An infrared lamp and receiver look out through one slot in a plastic front. Your part keeps the lamp's light from reaching the receiver directly, inside or at the mouth.

Datum: centre of the slot in the outer face. The slot is upright, 3.26 x 8.56 mm, in a 3 mm wall that leans back 14.5 degrees. The circuit board stands vertically 14.2 mm behind. It slides up into its place when your part is already in the slot. Lamp and receiver lie on it 2.3 mm above and below centre, each within a 3 mm circle and under 1.5 mm high.

In front of each is an infrared-clear light pipe, 12.5 mm long, 2.2 mm across at the back and 1.96 at the front, ending 1.5 mm before the board. Your part must hold both pipes and keep splashes out of the slot. Distances vary by a few tenths. 30,000 a year.

Light leaks through any gap, and the board's distance varies, so the part should be soft and opaque. I press it in black silicone. It is 15 mm long for a space of 14.2 mm, so that the board squeezes its lips shut round lamp and receiver. Of these 0.8 mm, the shoulder's play behind the wall can take up to 0.15 mm and a board 0.3 mm too far back another 0.3, which leaves 0.35 mm of squeeze. A part only 0.3 mm longer than its space would then leave a gap of 0.15 mm.

Lamp and receiver would catch on the lips as the board slides up. A thin steel strip laid over the lips must hold them back by about 2.5 mm, a fifth of the rubber's length behind the shoulder, and is drawn out downward once the board is in place. This is to be tried on the first mouldings.

The nose is 0.07 mm larger than the slot all round and seals it. A shoulder behind the leaning wall stops it from being pushed out.

Each pipe has a 2.4 mm bore and touches it only at two beads, which grip by about 0.2 mm. Elsewhere there is air round the pipe, so little light is lost into the rubber. Between the bores stand 2.2 mm of silicone, and 1.2 mm between the 3.4 mm cups at the board. At the mouth a ridge 1.2 mm wide stands 0.5 mm proud between the pipes and shades the receiver. The core's pins strip past the beads because the rubber gives.

CAD program (FreeCAD, mm):

```python
"""Light shield."""

import FreeCAD as App
import Part
from FreeCAD import Vector
from math import asin, cos, degrees, radians, tan

RIB_DRAFT = 0.5
GATE_ROOM = 0.8  # for a sprue's stub, where another piece lies close
BASE_L = 546
BASE_CORNER = 88
BASE_WALL = 3
WAIST_Z = 74
BUTTON_Z = 96
WINDOW_W = 3.2
WINDOW_H = 8.5
PIPE_D = 2.2
PIPE_ZS = (-2.3, 2.3)
PIPE_ROOM = 1.5
SHIELD_RIM, SHIELD_BORE, SHIELD_CUP, SHIELD_GRIP, SHIELD_SQUEEZE = 0.8, 2.4, 3.4, 0.2, 0.8  # the last takes up the shoulder's play and the board's scatter
SHIELD_BEAD, SHIELD_BEAD_Y, SHIELD_RIDGE, SHIELD_RIDGE_WIDE = 0.5, 1.2, 0.5, 1.2
BUTTON_TILT = degrees(asin((BUTTON_Z - WAIST_Z) / BASE_CORNER))  # the wall's lean there
WINDOW_Y = BASE_CORNER * (1 - cos(radians(BUTTON_TILT))) - BASE_L / 2
BOARD_T = 1.6
PANEL_AT = (135, -254.4, 92)


def slope(angle):
    return tan(radians(angle))


def turned(*corners):
    """A body round the y axis, from (radius, y) corners."""
    points = [Vector(0, y, radius) for radius, y in corners]
    face = Part.Face(Part.makePolygon(points + points[:1]))
    return face.revolve(Vector(0, 0, 0), Vector(0, 1, 0), 360)


def block(xs, ys, zs):
    return Part.makeBox(xs[1] - xs[0], ys[1] - ys[0], zs[1] - zs[0], Vector(xs[0], ys[0], zs[0]))


def about(middle, half):
    return middle - half, middle + half


def slanted(tilt, back):
    """What lies in front of a face that leans back with the wall."""
    front = block((-20, 20), (-20, 0), (-20, 20))
    return front.rotated(Vector(0, 0, 0), Vector(1, 0, 0), -tilt).translated(Vector(0, back, 0))


def slot(height, width, y):
    """An upright slot's face, square to the y axis."""
    r, s = width / 2, (height - width) / 2
    return Part.Face(Part.Wire([
        Part.LineSegment(Vector(r, y, -s), Vector(r, y, s)).toShape(),
        Part.Arc(Vector(r, y, s), Vector(0, y, s + r), Vector(-r, y, s)).toShape(),
        Part.LineSegment(Vector(-r, y, s), Vector(-r, y, -s)).toShape(),
        Part.Arc(Vector(-r, y, -s), Vector(0, y, -s - r), Vector(r, y, -s)).toShape(),
    ]))


PIPE_BACK, SHIELD_BACK = (PANEL_AT[1] - BOARD_T - WINDOW_Y + by for by in (-PIPE_ROOM, SHIELD_SQUEEZE))


def shield_bores():
    """A cup over the lamp and one over the receiver, each with a bore that touches its pipe only at two beads."""
    cup, bore, floor = SHIELD_CUP / 2, SHIELD_BORE / 2, PIPE_BACK - 2 * GATE_ROOM  # the pipe's gate stands free in the cup
    narrow, wide = ((PIPE_D - SHIELD_GRIP) / 2 - (PIPE_BACK - y) * slope(RIB_DRAFT) for y in (SHIELD_BEAD_Y, floor))
    room = turned((0, -3), (bore, -3), (bore, SHIELD_BEAD_Y), (narrow, SHIELD_BEAD_Y), (narrow, SHIELD_BEAD_Y + SHIELD_BEAD),
                  (bore, SHIELD_BEAD_Y + 2 * SHIELD_BEAD), (bore, floor - 2 * SHIELD_BEAD), (wide, floor - SHIELD_BEAD), (wide, floor),
                  (cup, floor), (cup, SHIELD_BACK), (0, SHIELD_BACK))
    return [room.translated(Vector(0, 0, z)) for z in PIPE_ZS]


# black silicone: its nose fills the slot and its lips lie on the board, so that no light passes from lamp to receiver inside
parts = []
for grow, back in ((SHIELD_RIM, BASE_WALL + 0.25), (SHIELD_GRIP / 2, 0)):  # the shoulder behind the wall, then the nose
    profile = slot(WINDOW_H + 2 * grow, WINDOW_W + 2 * grow, SHIELD_BACK)
    body = profile.extrude(Vector(0, -(SHIELD_BACK + 3), 0))
    parts.append(body.cut(slanted(BUTTON_TILT, back)))
shield = parts[0].fuse(parts[1]).removeSplitter()
# a ridge shades the receiver's mouth from the lamp's pipe
ridge = block(about(0, (WINDOW_W + SHIELD_GRIP) / 2), (-SHIELD_RIDGE, SHIELD_BEAD_Y), about(0, SHIELD_RIDGE_WIDE / 2))
shield = shield.fuse(ridge).removeSplitter()
for room in shield_bores():
    shield = shield.cut(room)

result = shield.removeSplitter()
Part.show(result)
```
